This is one jaw of an outdoor clamp for two insulated cables, up to 15.5 mm thick, lying 16 mm each side of an M8 bolt; 200,000 are needed a year. Measured from the bolt's axis at the jaw's mouth, it backs two contact blades, 2.5 thick and 40.8 long, at ±10.75 along the cables, with backs 9.8 deep at the middle, 11.2 at 10 out and 6 at the ends, each in a soft rib needing a 1.4 gap 8.3 deep; it takes 11.9 kN from a 24 mm washer hollowed to 25 mm radius, apex 19 behind the mouth, while rocking 14° each way. The opposite jaw closes to 8 mm, with a guide 21 tall, 15.6 × 7.8 at its tip and 16 × 8.2 at its root, split into a fork by a 12 mm bore round the bolt, wells 17.2 × 14.2 and 8.6 deep beside it, a 10.6 mm spring that seats 6 in front of this mouth, and three ramps, 3 wide and 5.2 along the cables from the axis, away from the cap, which enter this mouth when shut: 2.5 deep about 9 each side of the bolt, and 4 deep about 26 out, beyond the branch cable; a 24 × 2 mm cap flange must be stowed on one side.

Rocking under load decides the shape. The washer's hollow puts the centre of rotation 6 mm in front of the mouth, so I raise a dome of 25 mm radius about that point and put a collar there, bored 8.4, to ride on the bolt. At the dome's top the bolt moves 25 × tan 14° = 6.2 mm each way, so its slot fans out from the collar. About 240 mm² stays under the washer: 50 MPa.

Two cheeks, 16 mm long, straddle the opposite guide and reach 8 mm into its wells when shut. The pocket between them is 23 mm long for a 15.6 mm guide, which leaves room to rock, and 13.6 deep for 13 of entry.

I mould it in PA6-GF30 V0, opening along the bolt, with 0.7° of draft on the end faces and coring from the mouth. The two hooked rails for the cap's flange, 24.4 apart, run along the same pull.

CAD program (CadQuery, mm):

```python
"""Upper body."""

from math import radians, tan
import cadquery as cq

DRAFT = 0.7
LENGTH = 31  # along the cables
CHANNEL = 16  # bolt to cable: HD 626, 7 to 15.5 over the insulation
ROW = 10.75  # bolt to blade
GAP_SHUT = 8
ROCK, PIVOT = 14, 6  # the upper jaw rocks so far for 95 beside 16 mm2, about a line this far before its mouth
MAIN_END, BRANCH_END = 25, 30.5  # only the upper body is longer on the branch's side
UPPER_ARCH = [(-24.8, 10.5), (2.5, 18.5), (30.3, 10)]
UPPER_FLOOR = [(-MAIN_END, 11), (0, 13.3), (BRANCH_END, 10.5)]
EDGE_R, SHOULDER_R, RIM, LIP_R = 1.6, 2, 3, 1
GROOVE_R, GROOVE_DEPTH = 8.6, 3.2
NOTCH_W, NOTCH_PITCH, NOTCH_DROP, NOTCH_SLOPE = 4.6, 7.2, 3.6, 0.8
SOCKET_Z = 24.5
HOOK_GAP, HOOK_L, HOOK_WALL, HOOK_SLOT, HOOK_H, HOOK_LIP, HOOK_PAD = 24.4, 8.5, 1.8, 2.5, 3.9, 1.1, 4
SEAT_Z, BORE = 19, 8.4
SEAT_R = SEAT_Z + PIVOT
FORK_W = 7.8
FORK_H = 21
GUIDE_PLAY = 0.4
CHEEK_L, CHEEK_TIP, CHEEK_W, CHEEK_H, COLLAR_D, COLLAR_H = 15, 12, 13.8, 16, 11.2, 2
POCKET_L = 23
POCKET_DEPTH = FORK_H - GAP_SHUT + 0.6
TRENCH_GAP, TRENCH_DEPTH, TRENCH_TAPER = 1.4, 8.3, 5  # round each blade
GRIP = 0.1
CORE_Y, CORE_W, RELIEF_Y, RELIEF_W, CROWN_CORE = 4, 5.2, 10.8, 2.6, (4.5, 9.8)
DOME_CORE_D, DOME_CORE_PITCH, DOME_CORE_Y, DOME_CORE_Z = 2, 5, 8, 14
UPPER_CORES = [(-22, -18.5, 6.5), (-16.5, -13.5, 10), (13.5, 16.5, 10), (18.5, 22, 9.5), (24, 28, 6)]
UPPER_RELIEFS = [(23.5, 27.5, 7)]
RAMP_ROOMS = [(-14, -8.2, 3.5), (8.2, 14, 3.5), (19, 27, 5.5)]  # for the other jaw's ramps
BLADE_T, BLADE_H, STEM = 2.5, 11.2, 8.8
BLADE_L = 2 * CHANNEL + STEM
BLADE_BACK = [(4, 9.8), (10, BLADE_H), (18, 9), (BLADE_L / 2, 6)]  # from the middle out: the blades' backs are dished
RAMP_Y = 5.2
RAMP_W = 3
SPRING_BORE = 11
SPRING_FAN = 4.2


def mirrored(half):
    return [(-x, *rest) for x, *rest in half] + half[::-1]


def circle_of(arch):
    """The centre and radius of an arch."""
    arc = cq.Edge.makeThreePointArc(*[cq.Vector(x, 0, z) for x, z in arch])
    return arc.arcCenter().toTuple(), arc.radius()


def under(arch):
    """The drum whose top is this arch."""
    (x, _, z), radius = circle_of(arch)
    return cq.Workplane("XZ", origin=(x, LENGTH, z)).circle(radius).extrude(2 * LENGTH)


def blade_slots():
    """Slots that grip both blades of a jaw, whose backs bear on the floors."""
    mouth = BLADE_T - GRIP + 2 * BLADE_H * tan(radians(0.5))
    bars = cq.Workplane().rarray(1, 2 * ROW, 1, 2).rect(2 * MAIN_END, mouth).extrude(BLADE_H, taper=0.5)
    return (
        cq.Workplane("XZ", origin=(0, LENGTH / 2, 0))
        .polyline(mirrored(BLADE_BACK + [(BLADE_L / 2, 0)]))
        .close()
        .extrude(LENGTH)
        .intersect(bars)
    )


def round_blade(wall, height):
    """A wedge round a blade: a body's trench."""
    outline = cq.Sketch().rect(BLADE_L + 2 * wall, BLADE_T + 2 * wall).vertices().fillet(wall)
    reach = BLADE_L / 2 - 1 + height
    slopes = (  # the ends slope, to leave a wall under the body's shoulders
        cq.Workplane("XZ", origin=(0, LENGTH / 2, 0))
        .polyline([(-reach, 0), (reach, 0), (0, reach)])
        .close()
        .extrude(LENGTH)
    )
    return cq.Workplane().placeSketch(outline).extrude(height, taper=TRENCH_TAPER).intersect(slopes)


def trough(arch, floor):
    """The hollow between a body's two round-lipped rims."""
    centre, r = circle_of(arch)
    y = LENGTH / 2 - RIM
    return (
        cq.Workplane("XY", origin=centre)
        .moveTo(r + 0.05, y + LIP_R)
        .sagittaArc((r - LIP_R, y), -LIP_R / 4)
        .lineTo(r - 6, y - 0.3)
        .lineTo(r - 6, 0.3 - y)
        .lineTo(r - LIP_R, -y)
        .sagittaArc((r + 0.05, -y - LIP_R), -LIP_R / 4)
        .lineTo(r + 1, -y - LIP_R)
        .lineTo(r + 1, y + LIP_R)
        .close()
        .revolve(360, (0, 0, 0), (0, 1, 0))
        .cut(under(floor))
    )


def core(length, width, radius, depth, draft):
    """A round-cornered core of this size at its top, which widens toward its mouth."""
    spread = depth * tan(radians(draft))
    mouth = cq.Sketch().rect(length + 2 * spread, width + 2 * spread).vertices().fillet(radius + spread)
    return cq.Workplane().placeSketch(mouth).extrude(depth, taper=draft)


def coring(body, pockets, rows, width, draft=1):
    for x0, x1, depth in pockets:
        pocket = core(x1 - x0, width, 0.8, depth, draft)
        for y in rows:
            body = body.cut(pocket.translate(((x0 + x1) / 2, y, 0)))
    return body


# an arched beam with rims, notched shoulders, recesses, slots and coring
body = (
    cq.Workplane("XZ", origin=(0, LENGTH / 2, 0))
    .moveTo(*UPPER_ARCH[0])
    .threePointArc(UPPER_ARCH[1], UPPER_ARCH[2])
    .lineTo(BRANCH_END, 0)
    .lineTo(-MAIN_END, 0)
    .close()
    .extrude(LENGTH)
    .edges("|Y")
    .filter(lambda e: e.Center().z > 1)
    .fillet(SHOULDER_R)
    .intersect(cq.Workplane().rect(4 * MAIN_END, LENGTH).extrude(SOCKET_Z, taper=DRAFT))
    .edges()
    .filter(lambda e: abs(e.Center().y) > ROW and e.Center().z > 1)
    .fillet(EDGE_R)
    .cut(trough(UPPER_ARCH, UPPER_FLOOR))
)
for x, z in UPPER_ARCH[::2]:
    outward = NOTCH_SLOPE if x > 0 else -NOTCH_SLOPE
    notches = (
        cq.Workplane(cq.Plane((x, 0, z - NOTCH_DROP), (0, 1, 0), (outward, 0, 1)))
        .rarray(NOTCH_PITCH, 1, 3, 1)
        .rect(NOTCH_W, MAIN_END)
        .extrude(NOTCH_DROP + 1, taper=-3)
    )
    body = body.cut(notches)

# the two cable recesses of the jaw's mouth
grooves = (
    cq.Workplane("XZ", origin=(0, LENGTH, 0))
    .pushPoints([(-CHANNEL, GROOVE_DEPTH - GROOVE_R), (CHANNEL, GROOVE_DEPTH - GROOVE_R)])
    .circle(GROOVE_R)
    .extrude(2 * LENGTH)
)
body = body.cut(grooves).cut(blade_slots())
trench = round_blade(TRENCH_GAP, TRENCH_DEPTH)
for y in (-ROW, ROW):
    body = body.cut(trench.translate((0, y, 0)))
body = coring(body, UPPER_CORES, (-CORE_Y, CORE_Y), CORE_W)
body = coring(body, RAMP_ROOMS, [-RAMP_Y], RAMP_W + GUIDE_PLAY, draft=3)
body = coring(body, UPPER_RELIEFS, (-RELIEF_Y, RELIEF_Y), RELIEF_W)

# hooks: they stow the end cap by its flange
x = HOOK_GAP / 2
outline = [
    (x - HOOK_PAD, -1), (x + HOOK_WALL, -1), (x + HOOK_WALL, HOOK_H), (x - HOOK_LIP, HOOK_H),
    (x - HOOK_LIP, HOOK_SLOT), (x, HOOK_SLOT), (x, 0.3), (x - HOOK_PAD, 0.3),
]
hook = (
    cq.Workplane("XY", origin=(CHANNEL, LENGTH / 2, 0))
    .placeSketch(cq.Sketch().polygon([*outline, outline[0]]).vertices(">Y").fillet(0.9))
    .extrude(HOOK_L, taper=DRAFT)
)
body = body.union(hook).union(hook.mirror("YZ", (CHANNEL, 0, 0)))

# seat: a dome about the pivot, so that the jaw rocks under the washer
seat = (
    cq.Workplane("XY", origin=(0, 0, -PIVOT))
    .sphere(SEAT_R)
    .intersect(
        cq.Workplane("XY", origin=(0, 0, BLADE_H))
        .box(2 * SEAT_R, LENGTH - 1.5 * RIM, SEAT_R, centered=(True, True, False))
    )
)
body = body.union(seat)

# two tapered cheeks slide on the fork's sides
cheeks = (
    cq.Workplane()
    .rect(CHEEK_L, CHEEK_W)
    .workplane(offset=-CHEEK_H)
    .rect(CHEEK_TIP, CHEEK_W - 0.3)
    .loft()
)
body = body.union(cheeks)

# pocket: the fork enters and rocks here, astride the collar
collar = cq.Workplane("XY", origin=(0, 0, -PIVOT)).circle(COLLAR_D / 2).extrude(COLLAR_H, taper=-0.5)
pocket = (
    core(POCKET_L, FORK_W + GUIDE_PLAY, 1, POCKET_DEPTH + CHEEK_H, 0.5)
    .translate((0, 0, -CHEEK_H))
    .cut(collar)
)
body = body.cut(pocket)

# the spring's seat fans out, so that the cheeks rock past its coils
spring_seat = (
    cq.Workplane("XY", origin=(0, 0, -PIVOT))
    .slot2D(0.1 + SPRING_BORE, SPRING_BORE)
    .workplane(offset=PIVOT - CHEEK_H)
    .slot2D(SPRING_FAN + SPRING_BORE + 0.2, SPRING_BORE + 0.2)
    .loft()
)
body = body.cut(spring_seat)

# the bolt's slot fans out from the collar
bolt_fan = 2 * SEAT_R * tan(radians(ROCK)) + 0.1
bolt_slot = (
    cq.Workplane("XY", origin=(0, 0, -PIVOT))
    .slot2D(0.1 + BORE, BORE)
    .workplane(offset=SEAT_R)
    .slot2D(bolt_fan + BORE + 0.5, BORE + 0.5)
    .loft()
)
body = body.cut(bolt_slot)

# the room that draws from the collar toward the upper body's back
for length, width in ((COLLAR_D, BORE), CROWN_CORE):
    room = (
        cq.Workplane("XY", origin=(0, 0, COLLAR_H - PIVOT))
        .rect(length + 0.2, width + 0.2)
        .workplane(offset=SEAT_Z + 1 - COLLAR_H + PIVOT)
        .rect(length + 2.8, width + 0.65)
        .loft()
    )
    body = body.cut(room)

# coring under the washer
dome_cores = (
    cq.Workplane("XY", origin=(0, 0, DOME_CORE_Z))
    .rarray(DOME_CORE_PITCH, 2 * DOME_CORE_Y, 3, 2)
    .circle(DOME_CORE_D / 2)
    .extrude(SEAT_Z - DOME_CORE_Z, taper=-1)
)
body = body.cut(dome_cores)

result = body
```
